Drone blades of moulded nylon fold on a steel pin with a 4.98 mm shoulder, and this part stands between pin and nylon in each blade's 8 mm thick root. At full speed the blade pulls on it with about 1.7 kN, and washers and disc springs 10 mm across press on both its ends to give the fold some friction. The nylon is moulded round it and must not creep along or off it; the root is 25 mm across. With 1,200 needed a year, it works outdoors.

Directly on the pin, the nylon would see 1,700 N / (5 × 8 mm) = 43 MPa, and the springs would squeeze it until it crept. A metal bush takes both loads.

I turn it from 7075-T6 bar and have it anodised, for bare 7075 pits outdoors, the more so against a steel pin. At 14 mm outside diameter the pressure on the nylon falls to about 15 MPa, and 5.5 mm of root remains around it. Its length is the full 8 mm, so springs and washer bear on metal only. The bore is reamed to 5.1 mm and turns freely on the pin.

A groove 2 mm wide and 0.5 mm deep at mid-height fills with nylon and keeps the root from sliding off. It sits in the middle, so the bush can go into the mould either way up.

The part in build123d (millimetres):

```python
"""Blade bush."""

from build123d import *

PIVOT_D = 5
ROOT_T = 8
EYE_BUSH_D, EYE_GROOVE = 14, (13, 2)  # the eye is moulded round a metal bush; its groove's diameter and width
EYE_BUSH_OUT = [(EYE_BUSH_D, 0), (EYE_BUSH_D, (ROOT_T - EYE_GROOVE[1]) / 2), (EYE_GROOVE[0], (ROOT_T - EYE_GROOVE[1]) / 2), (EYE_GROOVE[0], (ROOT_T + EYE_GROOVE[1]) / 2),
                (EYE_BUSH_D, (ROOT_T + EYE_GROOVE[1]) / 2), (EYE_BUSH_D, ROOT_T)]
EYE_BUSH_IN = [(PIVOT_D + 0.1, ROOT_T), (PIVOT_D + 0.1, 0)]


def turned(outside, inside=None):
    """The half section of a turned piece, with its chamfers and radii."""
    points = [*outside, *(inside or [(0, outside[-1][1])])]
    if not inside or inside[-1][0] == 0:
        points.append((0, outside[0][1]))
    with BuildSketch(Plane.XZ) as half:
        Polygon(*[(p[0] / 2, p[1]) for p in points], align=None)
        for d, z, size in (p for p in points if len(p) == 3):
            corner = half.vertices().sort_by_distance((d / 2, z, 0))[0]
            chamfer(corner, size) if size > 0 else fillet(corner, -size)
    return half.sketch


with BuildPart() as bush:
    revolve(turned(EYE_BUSH_OUT, EYE_BUSH_IN), Axis.Z)

result = bush.part
```
